A child-sized humanoid needs a left hand that looks friendly when it waves and can carry a small thing, up to 100 g, even hung from one fingertip. Nothing in the hand moves.

It mounts under the forearm's end cap. Take the cap's lower face as z = 0, with the forearm's axis as centre. The flat part of that face is 28 mm across. In it is a pocket 12.3 mm (side to side) by 16.3 mm (fore and aft) and 5 mm deep, with corners of 2 mm radius. Above the pocket is a 3 mm floor with a 3.4 mm hole on the axis, reached from inside the cap.

With the arm hanging, the palm should face the body. Keep the hand under 110 mm long. Indoor use, black, 30 a year.

A free-form piece at 30 a year is a printing job, and PLA holds fine shapes and takes the black paint. The hand is solid and printed on its back, so the layers run along the fingers and a load on a fingertip doesn't peel them apart.

A 12 x 16 x 5 mm spigot fills the pocket and stops the hand from turning. One screw from above cuts its thread in a 2.5 mm hole, 12 mm deep. Below the joint a 20 x 26 mm cuff with 7 mm corners stays inside the cap's 28 mm face.

The four fingers are 8.8 mm thick at the root and curl toward the body. With the forearm level, the forefinger lies on top with its tip turned up a little, and a light thing can hang on it. With the arm hanging, the fingertips still point 30° to 40° below level and the thing slides off, so the forearm must be raised to carry it. The longest finger is 54 mm: 1 N at its tip gives 54 N mm, which over a modulus of 67 mm³ is 0.8 MPa. The whole hand is about 90 mm long.

The model, in build123d:

```python
"""Left hand. One rigid piece, the palm turned to the body and the fingers slightly curled."""

import math
from itertools import accumulate
from build123d import *

Y = Vector(0, 1, 0)
Z = Vector(0, 0, 1)
LEAD_IN = 0.6
PILOT = 2.5
PALM = ((-52, 4, 15, 15), (-49, 6.5, 19, 19), (-41, 8, 20.5, 20.5), (-26, 9, 19, 18), (-13, 8, 13, 12), (-4, 7.5, 9.5, 9.5))
FINGERS, FINGER_R, KNUCKLE_Z = ((-14.7, 47, -6, 54), (-4.9, 54, -1, 46), (4.9, 51, 3, 42), (14.7, 42, 8, 44)), 4.4, -40
THUMB, THUMB_R = ((0, -6, -15), (-7, -15, -22), (-15, -20, -30), (-23, -21, -40)), 5.5
WRIST_SPIGOT, WRIST_CUFF, HAND_SET = (12, 16, 5), (20, 26, 8), (9, 0, 12)


def block(x, y, z, r=0, along=Axis.Z, mode=Mode.ADD):
    """A block between three pairs of limits; r rounds its edges along one axis."""
    low, high = zip(*map(sorted, (x, y, z)))
    solid = Solid.make_box(*(b - a for a, b in zip(low, high)), Plane(low))
    add(solid.fillet(r, solid.edges().filter_by(along)) if r else solid, mode=mode)


def both(half):
    return -half, half


def boss(places, d, bottom, top, mode=Mode.ADD):
    with Locations(*places), Locations((0, 0, (top + bottom) / 2)):
        Cylinder(d / 2, top - bottom, mode=mode)


def hole(places, d, bottom, top):
    boss(places, d, bottom, top, Mode.SUBTRACT)


def smoothed(rows, count=22):
    """Rows at even steps, on curves that pass through the given ones and never overshoot them."""
    steps = [math.hypot(b[0] - a[0], max(abs(v - u) for u, v in zip(a[1:], b[1:]))) for a, b in zip(rows, rows[1:])]
    rates = [[(v - u) / h for u, v in zip(a, b)] for a, b, h in zip(rows, rows[1:], steps)]
    slopes = [rates[0], *([2 * p * q / (p + q) if p * q > 0 else 0 for p, q in zip(a, b)] for a, b in zip(rates, rates[1:])), rates[-1]]
    starts, out = [0, *accumulate(steps)], []
    for i in range(count):
        s = i * starts[-1] / (count - 1)
        k = max(j for j in range(len(steps)) if starts[j] <= s)
        t, h = (s - starts[k]) / steps[k], steps[k]
        out.append([(1 + 2 * t) * (1 - t) ** 2 * a + t * (1 - t) ** 2 * h * p + t * t * (3 - 2 * t) * b + t * t * (t - 1) * h * q
                    for a, b, p, q in zip(rows[k], rows[k + 1], slopes[k], slopes[k + 1])])
    return out


def outline(z, half, front, back, full, count=28):
    """A closed section. full is 2 for an ellipse and more for a squarer one: in front, and behind."""
    points = []
    for k in range(count):
        c, s = math.cos(turn := math.tau * (k / count + 0.25)), math.sin(turn)
        r = (abs(c) ** full[s > 0] + abs(s) ** full[s > 0]) ** (-1 / full[s > 0])
        points.append(Vector(half * r * c, (back if s > 0 else front) * r * s, z))
    return Wire(Edge.make_spline(points, periodic=True, parameters=list(range(count + 1))))


def skin(rows, full, count=22):
    return Solid.make_loft([outline(*row, full) for row in smoothed(rows, count)])


def finger(path, radius):
    """A tapering finger with two knuckles and a round tip."""
    line = Edge.make_spline([Vector(p) for p in path])
    tip = radius * 0.85 / line.length
    sizes = [(0, 1), (0.2, 1.02), (0.34, 0.94), (0.47, 1), (0.6, 0.89), (0.72, 0.93),
             (1 - 1.6 * tip, 0.86), (1 - 0.8 * tip, 0.83), (1 - 0.35 * tip, 0.64), (1 - 0.1 * tip, 0.37), (1, 0.12)]
    rings = [Wire.make_circle(radius * size, Plane(line @ t, x_dir=(line % t).cross(Y), z_dir=line % t)) for t, size in sizes]
    return Solid.make_loft(rings)


x, y, depth = WRIST_SPIGOT
with BuildPart() as hand:
    with Locations(Rot(*HAND_SET)):
        add(skin(PALM, (2.8, 2.8), 14))
        for across, length, spread, curl in FINGERS:
            path = [Vector(0, across, KNUCKLE_Z)]
            for joint in range(4):
                path.append(path[-1] + (-Z * length / 4).rotate(Axis.Y, curl * joint / 3).rotate(Axis.X, spread))
            add(finger(path, FINGER_R))
        add(finger(THUMB, THUMB_R))
    block(both(WRIST_CUFF[0] / 2), both(WRIST_CUFF[1] / 2), (-WRIST_CUFF[2], 0), 7)
    block(both(x / 2), both(y / 2), (0, depth), 2.2)
    chamfer(hand.edges().group_by(Axis.Z)[-1], LEAD_IN)
    hole([Pos(0, 0, depth)], PILOT, -12, 0)

result = hand.part
```
